Beside the column of an X-ray positioner, the plastic cover of its rotation drive is open at the back, where fingers could reach the motor. Close that opening. From the arm's axis, with x to the right and y up, a cast yoke offers a flat face down to y −131, with M5 threads at (−192, −121) and (−114, −121). The cover's inner walls lie at x −220 and y −325, with a corner radius of about 50; the column's edge is at x −165 and its front 32 mm behind the yoke's face, and the motor begins 13 mm in front of that face. A post with an M4 stud at (−190, −250) holds the cover's lower corner, and passes on a knee's push of 50 N. The whole drive rides up and down indoors. 200 a year.

A plate on the yoke's face, with one edge bent back, covers the gap. It takes one laser cut, one bend, and a countersink 0.45 mm deep for the rivet nut's head. It is 126 × 215 mm and reaches from x −218, just inside the cover, to x −92, so it overlaps the column's edge by 73 mm and stops a finger that comes straight from behind. Without a flange it would not stop a flat hand that slants in from the side: there are 32 mm between the column's front and the plate, and the fingers would reach round the edge at x −92 to the motor. So that edge has a flange from y −323 to y −135, bent 28 mm back toward the column, which leaves 4 mm to run clear. Above the flange the plate ends at x −97, clear of the bend. The lower outer corner has a 48 mm radius to follow the cover.

The plate hangs from two screws at its top, so the push on the post bends it: 50 N × 129 mm over 73 mm³ is 88 MPa, and the post gives by less than the 2.5 mm of a sheet without the flange. Steel 1.9 mm thick takes that; aluminium of the same gauge would give three times as much. The same push tips the flange toward the column. The flange itself stays straight, and only the 14 mm of sheet between it and the screws bends, by 0.006 rad. That moves its lower end by 1.1 mm, or by 2.3 mm if half the sheet's width took the whole push, so it stays off the column.

For the post there is a rivet nut, as M4 would find fewer than three turns in the sheet. Powder coat finishes it, because the back can be seen from the side.

The part in OpenSCAD (millimetres):

```openscad
// Drive back. Closes the back of the cover beside the column.

$fn = 96;

GAUGE = 1.9;
RIVET_NUT = [6.1, 9];  // M4 with a reduced head: hole, length as set
DRIVE_POST_LOW = [-190, -250];
BACK_PLATE_SCREWS = [[-192, -121], [-114, -121]];
CLEAR_5 = 5.5;

PLATE_LOW = [-218, -323];
PLATE_HIGH = [-97, -108];
PLATE_R = 4;
COLUMN_R = 48;  // the large corner of the plate

FLANGE_X = -92;  // outer face
FLANGE_Z = -28;
FLANGE_END = -135;  // ends just under the yoke
FLANGE_R = 4;  // free corners
BEND_R = 2;  // inside the bend

eps = 0.01;
over = 1;

function arc(c, r, from, to, n = 24) =
    [for (i = [0:n]) let (a = from + (to - from) * i / n) c + r * [cos(a), sin(a)]];

module drill(points, d, depth) {
    for (p = points)
        translate([p[0], p[1], GAUGE - depth - eps])
            cylinder(d = d, h = depth + 2 * eps);
}

module lead_in(points, d, size = 0.5) {
    for (p = points)
        translate([p[0], p[1], GAUGE - size - eps])
            cylinder(r1 = d / 2 - eps, r2 = d / 2 + size + eps, h = size + 2 * eps);
}

module rivet_holes(points, depth) {
    drill(points, RIVET_NUT[0], depth);
    lead_in(points, RIVET_NUT[0], 0.45);
}

// Seen from above: the plate and the strip that the flange takes
module plan() {
    hull() {
        translate(PLATE_LOW + [COLUMN_R, COLUMN_R]) circle(COLUMN_R, $fn = 192);
        translate([PLATE_HIGH[0] - 1, PLATE_LOW[1]]) square(1);
        for (x = [PLATE_LOW[0] + PLATE_R, PLATE_HIGH[0] - PLATE_R])
            translate([x, PLATE_HIGH[1] - PLATE_R]) circle(PLATE_R);
    }
    translate([PLATE_HIGH[0] - over, PLATE_LOW[1]])
        square([FLANGE_X - PLATE_HIGH[0] + 2 * over, FLANGE_END - PLATE_LOW[1]]);
}

// The bent sheet: x, z
module section() {
    bend = [FLANGE_X - GAUGE - BEND_R, -BEND_R];
    polygon(concat(
        [[PLATE_LOW[0] - over, 0]],
        arc(bend, BEND_R, 90, 0),
        [[FLANGE_X - GAUGE, FLANGE_Z - over], [FLANGE_X, FLANGE_Z - over]],
        arc(bend, BEND_R + GAUGE, 0, 90),
        [[PLATE_LOW[0] - over, GAUGE]]
    ));
}

// Seen from the side: y, z
module side() {
    hull() {
        for (y = [PLATE_LOW[1] + FLANGE_R, FLANGE_END - FLANGE_R])
            translate([y, FLANGE_Z + FLANGE_R]) circle(FLANGE_R);
        translate([PLATE_LOW[1], -over])
            square([FLANGE_END - PLATE_LOW[1], GAUGE + 2 * over]);
    }
    translate([PLATE_LOW[1] - over, -over])
        square([PLATE_HIGH[1] - PLATE_LOW[1] + 2 * over, GAUGE + 2 * over]);
}

difference() {
    // the flange is bent back toward the column and keeps fingers from the motor
    intersection() {
        translate([0, 0, FLANGE_Z - 2 * over])
            linear_extrude(height = GAUGE - FLANGE_Z + 4 * over) plan();
        translate([0, PLATE_HIGH[1] + over, 0]) rotate([90, 0, 0])
            linear_extrude(height = PLATE_HIGH[1] - PLATE_LOW[1] + 2 * over) section();
        translate([PLATE_LOW[0] - 2 * over, 0, 0]) rotate([90, 0, 90])
            linear_extrude(height = FLANGE_X - PLATE_LOW[0] + 4 * over) side();
    }
    drill(BACK_PLATE_SCREWS, CLEAR_5, GAUGE);
    rivet_holes([DRIVE_POST_LOW], GAUGE);
}
```
